This part keeps walls away from the propellers of a 200 g indoor quadcopter that bumps into things at 0.5 m/s, with about 20 N at the contact. It lies level with the blades. Positions are in mm from the craft's centre, nose toward -y.

- Propellers: 75 across, axes at (±45, ±45).
- Supports beneath, each with an M2 thread and a 5 mm foot: (±67.5, ±82.5), (±15, ±80) and (±37, ±92.5). Separate side rails close the flanks and share the first four screws.
- Electronics cover beneath: two 1.7 mm pegs at (±8.5, -20) and a rest at (0, 25).
- Camera supports: tabs 4 long in y and 1.5 thick at (±10.25, -79).
- Lamp plates: tabs 4 x 1 at (±44.2, -89.3), turned 30 degrees to face outward.
- The whole craft stays inside a 250 mm circle.
- 300 a year.

Since the guard takes the knocks, it should bend and recover. I rout it from 1.5 mm polycarbonate sheet, which needs no mould at 300 a year.

Four circles of 40.5 mm radius clear the propellers by 3 mm. What remains is an I: a spine about 8.5 mm wide at its narrowest, with a bowed bumper at nose and tail. The bumpers reach y ±95.5, 13 mm beyond the blade tips. The spine widens to 29 mm ahead of the middle, because the peg holes at x ±8.5 would otherwise miss it.

Triangular and four-sided windows lighten the forks and bumpers. All screw and peg holes are 2.2 mm, which leaves the pegs 0.5 mm of play. The slots for camera and lamp tabs have round ends, as a router leaves them. Each grips its tab by the corners, with 0.1 mm of play across the thickness.

CAD program (build123d, mm):

```python
"""Upper guard."""

from math import cos, radians, sin
from build123d import *

SIDES = (1, -1)
M2_CLEAR = 2.2
PLATE_T = 1.5
ROTORS = [("front left", 1, -1, 1, -17), ("front right", -1, -1, -1, -5), ("rear right", -1, 1, 1, 41), ("rear left", 1, 1, -1, -25)]
QUADRANTS = [(sx, sy) for _, sx, sy, _, _ in ROTORS]
MOTOR_XY, PROP_R, TIP_GAP = 45, 37.5, 3
CORNER_R = 43.7
CORNER_ANGLE = 59
CORNER = (MOTOR_XY + CORNER_R * cos(radians(CORNER_ANGLE)), MOTOR_XY + CORNER_R * sin(radians(CORNER_ANGLE)))
FORK, APEX = (15, 80), (37, 92.5)
NOSE = 95.5
BUMPER = [(20, 74, 0), (34, 87.2, 8), (45, 86.8, 20), (68.3, 76.5, 0), (71.8, 84.3, 3), (41, NOSE, 12), (32, NOSE, 12), (20, 93.2, 20)]
SPINE = [(14.5, -22, 0), (14.5, -14.5, 0.8), (5.5, -12.5, 4), (4.2, 26, 60), (4.8, 46, 0)]
GUARD_WINDOWS = [[(0, 55, 1.2), (10, 75, 1.2), (-10, 75, 1.2)], [(-15, 83.5, 1.5), (15, 83.5, 1.5), (17, 90.7, 1.5), (-17, 90.7, 1.5)]]
BUMPER_WINDOW = [(18.5, 81.5, 1.2), (33, 92.2, 1.2), (20.5, 90.7, 1.2)]
TAB_W = 4
SLOT_PLAY = 0.1
LAMP_AT = (44.2, 89.3)
LAMP_SPLAY = 30
LAMP_PLATE_T = 1
CAM_W = 19
CHEEK_X = CAM_W / 2 + PLATE_T / 2
CHEEK_TOP_TAB = -79
PEG_AT = (8.5, -20)


def contour(rows):
    """A closed outline through rows of x, y and corner radius."""
    with BuildSketch() as sketch:
        Polygon(*[row[:2] for row in rows], align=None)
        for x, y, r in rows:
            if r:
                fillet(sketch.vertices().sort_by_distance((x, y, 0))[0], r)
    return sketch.sketch


def both_sides(rows):
    """The whole outline, from its +X half."""
    return rows + [(-x, y, r) for x, y, r in reversed(rows)]


def four(point):
    return [(sx * point[0], sy * point[1]) for sx, sy in QUADRANTS]


def mortise(thickness, tab=TAB_W):
    """A round-ended slot that takes a tab by its four corners."""
    with BuildSketch() as sketch:
        SlotCenterToCenter(tab - 0.4, thickness + SLOT_PLAY)
    return sketch.sketch


STANDOFFS = four(CORNER) + four(FORK) + four(APEX)

nose = [(x, -y, r) for x, y, r in reversed(BUMPER)]
with BuildPart() as part:
    with BuildSketch():
        add(contour(both_sides(nose + SPINE + BUMPER)))
        with Locations(*four((MOTOR_XY, MOTOR_XY))):
            Circle(PROP_R + TIP_GAP, mode=Mode.SUBTRACT)
        for sy in SIDES:
            for window in GUARD_WINDOWS:
                add(contour([(x, sy * y, r) for x, y, r in window]), mode=Mode.SUBTRACT)
        for sx, sy in QUADRANTS:
            add(contour([(sx * x, sy * y, r) for x, y, r in BUMPER_WINDOW]), mode=Mode.SUBTRACT)
        with Locations(*[Location((sx * CHEEK_X, CHEEK_TOP_TAB), 90) for sx in SIDES]):
            add(mortise(PLATE_T), mode=Mode.SUBTRACT)
        with Locations(*[Location((sx * LAMP_AT[0], -LAMP_AT[1]), sx * LAMP_SPLAY) for sx in SIDES]):
            add(mortise(LAMP_PLATE_T), mode=Mode.SUBTRACT)
    extrude(amount=PLATE_T)
    with Locations(*STANDOFFS, *[(sx * PEG_AT[0], PEG_AT[1]) for sx in SIDES]):
        Hole(M2_CLEAR / 2)

result = part.part
```
